Each handle of a small bolt cutter needs an arm between its forged head and its plastic grip.

Datum: the head's shoulder, with the arm running back along -X.

- The head's tang, 31 mm long, is 14.85 x 7 mm with round ends, wide way in the plane of the handles, and has a tapered nose. Its back has two round hollows at X = -10 and -20, 1.3 mm deep with a ball radius of 5 mm, for fixing.
- The grip slides on from behind and covers the arm from about X = -55 to its end at X = -156. It grips on five ribs, whose crests lie on a 15.9 mm circle, and must not creep off.
- Hand load: 300 N at X = -137, in the plane of the handles.
- The whole tool is to stay under 0.9 kg, so weight counts.
- The maker cannot weld. The head arrives hardened and painted.
- Outdoor use; 60,000 a year.

A solid 16 mm bar would weigh 246 g; a tube with a 2 mm wall weighs 108 g, so I use tube, in S355. The outside is 16 mm for a tight fit on the 15.9 mm ribs.

The wall follows from the tang. Its girth is 37.7 mm, which is that of a 12 mm bore, so a 16 x 2 tube can be flattened to fit it without stretching. The flat end is 18.9 x 11 mm and 28 mm long, then runs out to round over 18 mm. Its wide side lies in the plane of the hand's force. At the tang's nose the moment is 300 N x 106 mm = 32 Nm, about 100 MPa.

With no weld, a die closes the flat end on the tang and punches two dents, 1.3 mm deep, into its hollows.

The tube is sawn, given a 0.5 mm chamfer at the back so that the grip starts easily, and knurled from X = -142 to -117, where the ribs bite. Paint goes on after flattening, which would scuff and crack it, and before the head is fitted; the flat end is touched up once the die has closed it and punched the dents.

The part in CadQuery (millimetres):

```python
"""Tube."""

from math import pi
import cadquery as cq

TANG_T = 7
TUBE_D, TUBE_L, FLAT_L, TAPER_L = 16, 156, 28, 18
TUBE_WALL, TUBE_CHAMFER = 2, 0.5
FLAT_T = TANG_T + 2 * TUBE_WALL
FLAT_W = FLAT_T + pi * (TUBE_D - FLAT_T) / 2
DENTS, DENT_R, DENT_DEPTH = (-10, -20), 3, 1.3  # staked into the back of the tang


def dents(radius):
    """Balls about the centres of the staking punches."""
    plane = cq.Plane((0, 0, DENT_DEPTH - DENT_R - FLAT_T / 2), (0, 1, 0), (0, 0, 1))
    return cq.Workplane(plane).pushPoints([(0, -x) for x in DENTS]).sphere(radius, combine=False)


def tube_body(wall):
    """The tube's outside, less a wall."""
    r = FLAT_T / 2 - wall
    s = (FLAT_W - FLAT_T) / 2  # from the middle to the centres of the round sides
    flat = (
        cq.Workplane("YZ", origin=(-FLAT_L, 0, 0))
        .moveTo(-s, -r)
        .lineTo(s, -r)
        .threePointArc((s + r, 0), (s, r))
        .lineTo(-s, r)
        .threePointArc((-s - r, 0), (-s, -r))
        .close()
    )
    barrel = cq.Workplane("YZ", origin=(-FLAT_L - TAPER_L, 0, 0)).circle(TUBE_D / 2 - wall)
    taper = cq.Solid.makeLoft([flat.val(), barrel.val()], True)
    return (
        cq.Workplane(obj=taper)
        .union(flat.extrude(FLAT_L))
        .union(barrel.extrude(-(TUBE_L - FLAT_L - TAPER_L)))
        .cut(dents(DENT_R + wall))
    )


result = (
    tube_body(0)
    .faces("<X")
    .edges()
    .chamfer(TUBE_CHAMFER)
    .cut(tube_body(TUBE_WALL))
)
```
